This case holds a mini drone's battery and forms the rear of its belly. It slides in from the tail and is handled at every charge.

Datum: aircraft centre, y aft, z up from the floor. Outside, continue the belly: underside at z 6.8, 24.8 mm wide there and 27.4 mm at z 22.5, where a screwed lid closes it. The tail ends near y 51. The belly ahead ends at y -3.9. Forward of that the case enters it, 23.5 mm wide inside with its floor at z 7.5, and must stop at y -8.5.

The pack slides under the frame's deck, whose underside is at z 23.5. The lid carries the latch, which drops in 0.4 mm before the case meets the belly. Its thumb tab, 13 mm wide, reaches over the tail to y 54 and dips about 2 mm when pressed. On each side of it a horn of the lid, 2.4 mm wide at x ±8.7, reaches as far and needs support from below.

Inside go a 20 x 35 x 7 mm cell centred at y 22.5, with a 3 mm protection board at its front, and a 21 mm wide circuit board with its underside at z 18.6. The board's connectors face forward at x 5.6 (9 x 3 mm) and x -5.6 (7.5 x 2.45 mm). Screws, 1.4 x 5 mm, come down at x ±8.3, y 0 and x ±9.8, y 42.4.

In a 1 m fall the 10 g cell pushes with about 20 N. We need 200,000 a year.

A case that gets dropped and must stay light suits polypropylene, moulded with 0.7 mm walls. It opens upward at z 22.5, so the tool pulls straight.

The front steps in to a nose 23.2 mm wide that enters the belly, and the shoulders behind it are tapered, so a pack started slightly aside finds its way. Two notches in the nose's rim let the connectors face out; the lid closes them from above. A third, 3 mm deep in the tail's rim, gives the thumb tab room to dip, and a gusset stands under each horn.

Ribs 4 mm high fence the cell in, with about 0.2 mm at its sides and 0.3 mm at its ends. They take the 20 N, with the front screw posts as a backstop, before it reaches the leads or the board. The space above the cell stays free for padding and swelling.

The four side ribs run into the leaning side wall over their full height, by at least 0.07 mm at their tops. If they were 0.2 mm shorter, their top 1.4 mm would stand up to 0.13 mm clear of the wall, a gap too thin for the tool's steel to last.

Four screw posts stand on the floor, each tied to the side wall by a rib. The front pair ends at z 18.6 and carries the circuit board, so the same screws clamp board and lid.

The part in CadQuery (millimetres):

```python
"""Battery case."""

import math
import cadquery as cq

WALL = 0.7
DRAFT = 1
SEAM_Z = 31  # where the upper shell meets the lower frame
GAP = 0.2  # between mouldings that slide
GUARD_FOOT_Z = 23.5
BELLY_Z = 6.8
PLAN_SEAM = [(13.9, -60), (14.3, -42), (14.4, -30), (14.4, -25.5), (14.4, -22.5), (14.4, -18), (14.4, 5), (14.4, 30), (13.4, 46.8), (13.1, 51), (9, 51.5), (0, 52.1)]
PLAN_BELLY = [(12.2, -60), (12.3, -42), (12.4, -30), (12.4, -25.5), (12.4, -22.5), (12.4, -18), (12.4, 5), (12.4, 30), (12.3, 45.4), (12.3, 49.6), (8.1, 49.9), (0, 50.1)]
EDGE_R = 1.5
CHIN_Z = 28
KEEL = [(-50.4, CHIN_Z, 3), (-20.5, BELLY_Z, 6), (45.8, BELLY_Z, 3)]  # y, z, corner radius
KEEL_END = (54, 22)
PACK_SCREW_L = 5
PILOT_D = 1.1
BOSS_D = 2.8
BAY_Y = -3.9
BAY_DRAFT = 0.55
OVERTRAVEL = 0.4  # the pack goes in so far past the place where its latch drops in
DECK_Z = GUARD_FOOT_Z
LID_T = 0.8
LID_Z = DECK_Z - GAP - LID_T
PACK_NOSE_Y, PACK_NOSE_W, PACK_NOSE_R = -8.5, 23.2, 1.2
TAPER_X = 12.7
TAPER_ANGLE = 23
LATCH_Y = 48
LATCH_END_Y = 54
LATCH_W = 13
LATCH_SLIT = 1
LATCH_NOTCH = 3
HORN_W = 2.4
CELL, CELL_Y, CELL_BOARD_L = (20, 35, 7), 22.5, 3  # 702035 pouch
PACK_SCREWS = [(side * x, y) for x, y in ((8.3, 0), (9.8, 42.4)) for side in (1, -1)]  # the front pair clamps the pack's board
PORT_X = 5.6  # blade connector on the left of the pack's nose, charging socket on the right
RECEPTACLE = (9, 6, 3)
USB = (7.5, 5.6, 2.45)
BOARD_T = 0.8
PACK_BOARD_Z = 18.6
PACK_TOP_Z = PACK_BOARD_Z + BOARD_T


def lean(height, angle=DRAFT):
    return height * math.tan(math.radians(angle))


def polar(radius, angle, centre=(0, 0)):
    return centre[0] + radius * math.cos(math.radians(angle)), centre[1] + radius * math.sin(math.radians(angle))


def prism(plane, points, start, end):
    """A polygon on a plane, drawn out along the plane's normal."""
    return cq.Workplane(plane).workplane(offset=start).polyline(points).close().extrude(end - start)


def turned(points):
    """A polygon of (radius, z), turned about z."""
    return cq.Workplane("XZ").polyline(points).close().revolve(360, (0, 0, 0), (0, 1, 0))


def post(d, z_root, z_tip, draft=DRAFT):
    """A round boss, peg or cored hole that narrows from its root to its tip."""
    tip = d / 2 - lean(abs(z_tip - z_root), draft)
    return turned([(0, z_root), (d / 2, z_root), (tip, z_tip), (0, z_tip)])


def fuselage_plan(half, z, inset):
    """The outline at height z: a uniform cubic B-spline over the inset control points, closed by a line at the front."""
    corners = [cq.Vector(x, y, z) for x, y in half + [(-x, y) for x, y in half[-2::-1]]]
    inward = [cq.Vector(0, 0, 1).cross((b - a).normalized()) for a, b in zip(corners, corners[1:])]
    points = [p + (m + n) * (inset / (1 + m.dot(n))) for p, m, n in zip(corners, inward[:1] + inward, inward + inward[-1:])]
    spans = len(points) - 3
    knots = [points[0]]
    for k in range(1, spans):
        before, after = min(k, 2), min(spans - k, 2)
        left = (points[k] + points[k + 1] * before) * (1 / (1 + before))
        right = (points[k + 1] * after + points[k + 2]) * (1 / (1 + after))
        knots.append((left + right) * 0.5)
    knots.append(points[-1])
    curve = cq.Edge.makeSpline(
        knots,
        tangents=[(points[1] - points[0]) * 3, (points[-1] - points[-2]) * 3],
        parameters=[float(k) for k in range(spans + 1)],
        scale=False,
    )
    return cq.Wire.assembleEdges([curve, cq.Edge.makeLine(points[-1], points[0])])


def lower_fuselage(inset):
    """Belly and battery as one body."""
    plans = [fuselage_plan(PLAN_SEAM, SEAM_Z, inset * 1.05), fuselage_plan(PLAN_BELLY, BELLY_Z - 0.5, inset * 1.05)]
    body = cq.Workplane(obj=cq.Solid.makeLoft(plans, True))

    outline = [(-65, CHIN_Z), *[k[:2] for k in KEEL], KEEL_END, (KEEL_END[0], 40), (-65, 40)]
    side = cq.Face.makeFromWires(cq.Wire.makePolygon([cq.Vector(0, y, z) for y, z in outline], close=True))
    for y, z, radius in KEEL:
        corner = cq.Workplane(obj=side).vertices(cq.selectors.NearestToPointSelector((0, y, z))).vals()
        side = side.fillet2D(radius, corner)
    profile = side.outerWire()
    if inset:
        profile = profile.offset2D(-inset)[0]
    body = body.intersect(cq.Workplane("YZ").add(profile).toPending().extrude(20, both=True))

    flank = max(body.faces().vals(), key=lambda f: f.Area())
    edges = [e for e in flank.Edges() if e.Center().z < SEAM_Z - 0.01 and e.Center().y > PLAN_SEAM[0][1] + 1]
    return body.newObject(edges).fillet(EDGE_R - inset)


def battery_bay(back):
    """All that lies under the lid and behind the belly. Its front is drafted for the battery's case."""
    front = [(BAY_Y + back + lean(DECK_Z - z, BAY_DRAFT), z) for z in (LID_Z, 0)]
    return prism("YZ", [*front, (60, 0), (60, LID_Z)], -15, 15)


def rib(length, width, z_root, z_tip, draft=0.6):
    """A drafted rib about the z axis; length and width hold at its root."""
    sections = []
    for z in (z_root, z_tip):
        less = 2 * lean(abs(z - z_root), draft)
        sections.append(cq.Face.makePlane(width - less, length - less, (0, 0, z), (0, 0, 1)).outerWire())
    return cq.Workplane(obj=cq.Solid.makeLoft(sections, True))


def pilot(z_mouth, depth):
    """The cored hole for a screw that enters at z_mouth and runs down."""
    profile = [(0, 0), (PILOT_D / 2 + 0.15, 0), (PILOT_D / 2, 0.3), (PILOT_D / 2, depth - 0.8), (0.2, depth), (0, depth)]
    return turned([(r, z_mouth - z) for r, z in profile])


def pack_nose(inset):
    """The part of the case that enters the belly; it stands on the belly's floor."""
    length = 12
    return (
        rib(PACK_NOSE_W - 2 * inset, length - 2 * inset, LID_Z, BELLY_Z + WALL + GAP + inset, DRAFT)
        .translate((0, PACK_NOSE_Y + length / 2, 0))
        .faces("<Y").edges().filter(lambda e: abs(e.Center().x) > 1)
        .fillet(PACK_NOSE_R - inset)
        .faces("<Z").edges().filter(lambda e: e.Center().y < PACK_NOSE_Y + length - 2)
        .chamfer(0.8 - inset / 2)
    )


def shoulder_cut(inset):
    """Cuts the lead-in on the left front corner of case and lid. It fades out downward, where the case is narrower."""
    start = polar(inset, 180 - TAPER_ANGLE, (TAPER_X, BAY_Y + OVERTRAVEL))
    ends = [polar(reach, 90 - TAPER_ANGLE, start) for reach in (-1, 8)]
    sections = []
    for z in (DECK_Z, BELLY_Z):
        points = [*[(x - lean(LID_Z - z, 0.6), y) for x, y in ends], (20, ends[1][1]), (20, ends[0][1])]
        sections.append(cq.Wire.makePolygon([cq.Vector(x, y, z) for x, y in points], close=True))
    return cq.Workplane(obj=cq.Solid.makeLoft(sections, True))


def rim_notch(x, width, ys, floor):
    """An opening in the case's wall that the lid closes from above."""
    depth = LID_Z - floor
    return prism("XZ", [(x + side * (width / 2 + lean(rise, 3)), floor + rise) for side in (1, -1) for rise in (0, depth)[::side]], -ys[1], -ys[0])


def rim_notches():
    """For the two connectors, and for the thumb tab, which cannot be bent further than its notch's floor."""
    ys = (PACK_NOSE_Y - 0.5, PACK_NOSE_Y + WALL + 0.2)
    return [rim_notch(PORT_X, RECEPTACLE[0] + GAP, ys, PACK_TOP_Z), rim_notch(-PORT_X, USB[0] + GAP, ys, PACK_TOP_Z),
            rim_notch(0, LATCH_W + 0.6, (LATCH_Y, LATCH_END_Y), LID_Z - LATCH_NOTCH)]


HORN_X = LATCH_W / 2 + LATCH_SLIT + HORN_W / 2


def pack_body(inset):
    """The case as a full block, or the room in it."""
    shoulder = shoulder_cut(inset)
    return (
        lower_fuselage(inset)
        .intersect(battery_bay(OVERTRAVEL + inset))
        .cut(shoulder)
        .cut(shoulder.mirror("YZ"))
        .union(pack_nose(inset))
    )


def make_battery_case():
    floor = BELLY_Z + WALL - 0.1

    room = pack_body(WALL)
    for k, (x, y) in enumerate(PACK_SCREWS):  # posts, each tied to the side wall
        top = PACK_BOARD_Z if k < 2 else PACK_TOP_Z
        room = room.cut(post(BOSS_D + 0.25, floor, top, 0.55).translate((x, y, 0)))
        room = room.cut(rib(6, WALL + 0.2, floor, top, 0.52).translate((x + math.copysign(3, x), y, 0)))

    case = pack_body(0)
    below = prism("YZ", [(LATCH_END_Y, LID_Z - WALL), (LATCH_Y, LID_Z - WALL - 7.5), (LATCH_END_Y, LID_Z - WALL - 7.5)], -15, 15)
    for x in (HORN_X, -HORN_X):  # gussets under the lid's horns
        case = case.union(rib(WALL + 0.3, 6, LID_Z, LID_Z - 6).translate((x, LATCH_END_Y - 3, 0)).cut(below))
    case = case.cut(room)
    for notch in rim_notches():
        case = case.cut(notch)
    for x, y in PACK_SCREWS[:2]:
        case = case.cut(pilot(PACK_BOARD_Z, PACK_SCREW_L - 0.7).translate((x, y, 0)))
    for x, y in PACK_SCREWS[2:]:
        case = case.cut(pilot(PACK_TOP_Z, PACK_SCREW_L + 0.1).translate((x, y, 0)))
    for y in (CELL_Y + CELL[1] / 2 + 0.7, CELL_Y - CELL[1] / 2 - CELL_BOARD_L - 0.7):  # keep the cell in a crash
        case = case.union(rib(9, WALL + 0.1, floor, floor + 4.1).translate((0, y, 0)))
    for x in (-CELL[0] / 2 - 1.2, CELL[0] / 2 + 1.2):  # run into the leaning side wall up to their tops
        for y in (CELL_Y - CELL[1] / 4, CELL_Y + CELL[1] / 4):
            case = case.union(rib(2, WALL + 0.1, floor, floor + 4.1).translate((x, y, 0)))
    return case


result = make_battery_case()
```
